A plastic cover over a transformer's terminals is held by one screw, which also carries the inspector's seal. We need 50,000 a year.

Measure down from the face under the head. The cover is 1.2 mm thick there, with a 2.75 mm hole that widens to 3.4 mm below. A fixed M3 nut lies from 6 to 8.4 mm down, and there is free depth to 11 mm. The head stands in an open valley 20 mm wide and may rise 7 mm.

Fitters use a flat screwdriver and only light torque. When the screw has left the nut, it must stay in the cover and not drop into the panel. A sealing wire up to 1 mm thick must pass through it above the cover, so that it can't be turned without breaking the seal. It stays bright in indoor air.

The hole in the cover is smaller than an M3 thread, and that keeps the screw captive. The shank is left at 2.675 mm, the blank size for a rolled M3 thread, so it runs free in the 2.75 mm hole. The thread itself is driven through once and then can't slip back.

The screw is 9.5 mm long below the head and threaded over the last 4.5 mm. That fills the nut, which ends 8.4 mm down. Unscrewed, the tip leaves the nut after 3.5 mm, and the thread meets the cover after 5 - 1.2 = 3.8 mm, so it does come free.

The head is 6 mm across and 6 mm high, tall enough for a 1.6 mm cross hole with 1.2 mm of metal between it and the 1.8 mm deep slot.

Brass turns and rolls well. The blank is turned from 6 mm bar, slotted, thread rolled, cross-drilled and nickel plated. Cold heading doesn't suit it: the head holds about 158 mm3, which is 28 mm of 2.675 mm wire or 10.5 times its diameter, and a two-blow header gathers only about 4.5 times.

The model, in build123d:

```python
"""Sealing screw."""

from build123d import *

M3 = 3
M3_PITCH = 0.5
SEAL_D = 1.6
HEAD_D, HEAD_H, HEAD_R, HEAD_SLOT, CROSS_HOLE_H = 6, 6, 1.8, (1, 1.8), 2.2
SHANK_L, THREAD_L, SHANK_D = 9.5, 4.5, M3 - 0.65 * M3_PITCH  # rolled thread
UP = (Align.CENTER, Align.CENTER, Align.MIN)
DOWN = (Align.CENTER, Align.CENTER, Align.MAX)

with BuildPart() as screw:
    Cylinder(HEAD_D / 2, HEAD_H, align=UP)
    fillet(screw.edges().sort_by(Axis.Z)[-1], HEAD_R)
    Cylinder(SHANK_D / 2, SHANK_L, align=DOWN)
    with Locations((0, 0, -SHANK_L)):
        Cylinder(M3 / 2, THREAD_L, align=UP)
    with Locations((0, 0, HEAD_H)):
        Box(HEAD_D, *HEAD_SLOT, align=DOWN, mode=Mode.SUBTRACT)
    with Locations(Plane.XZ * Pos(0, CROSS_HOLE_H)):
        Hole(SEAL_D / 2)

result = screw.part
```
